A steel strut pin, 9.93 mm in diameter, turns a quarter turn in an aluminium block each time a model aircraft's leg goes up or down. We need the lower bearing for its foot, 400 a year.

Take the floor of the seat in the block as datum. The seat is a 12 mm bore, reached from above through a 13 mm bore. A 4 mm hole on the axis continues below it; a 3 mm hexagon key must pass through to a set screw in the pin's foot. The pin has a 4 mm cross lever 10 mm above its foot. That lever sweeps a window 4.6 mm high, centred 11.5 mm above the datum, and must never carry the landing.

Landing puts 300 N down the pin and about 1.2 kN sideways at its foot. Grease is the only lubricant.

The foot has to stand 11.5 − 10 = 1.5 mm above the seat, so that is the thickness of the cup's floor. The lever then sits in the middle of its window, and the cup takes the 300 N before the lever can touch.

The cup is 8.5 mm high, 0.7 mm short of the window's lower edge. That leaves 7 mm of bore round the pin, 6.3 mm of it in contact between the chamfers: 1,200 / (10 × 6.3) = 19 MPa, fair for greased brass that turns only a quarter turn. Brass C360 also runs well against steel and cuts quickly on the lathe.

Outside it is 12.045 mm, a press fit in the 12 mm seat, and it passes the 13 mm bore on its way down. The press closes the 10 mm bore a little, which the pin's 9.93 mm allows for. A 4 mm hole in the floor lets the key through.

The model, in FreeCAD:

```python
"""Thrust cup. Guides the strut pin's foot and takes the aircraft's weight."""

import FreeCAD as App
import Part
from FreeCAD import Vector

LEAD_IN = 0.3
STRUT_D = 10  # nominal, of the strut pin and of the cup's bore
STRUT_PRESS = 0.045
CUP_D = 12  # thrust cup under the strut pin
CUP_L = 8.5
CUP_FLOOR = 1.5
KEY_HOLE_D = 4  # through block and cup, for the set screw's key


def section(points):
    """The half section of a turned piece, from (radius, height) points."""
    corners = [Vector(x, 0, z) for x, z in points]
    return Part.Face(Part.makePolygon(corners + corners[:1]))


bore, r = STRUT_D / 2, (CUP_D + STRUT_PRESS) / 2
cup = section([(KEY_HOLE_D / 2, 0), (r - LEAD_IN, 0), (r, LEAD_IN), (r, CUP_L), (bore + LEAD_IN, CUP_L), (bore, CUP_L - LEAD_IN),
               (bore, CUP_FLOOR), (KEY_HOLE_D / 2, CUP_FLOOR)]).revolve(Vector(0, 0, 0), Vector(0, 0, 1), 360)

result = cup
Part.show(result)
```
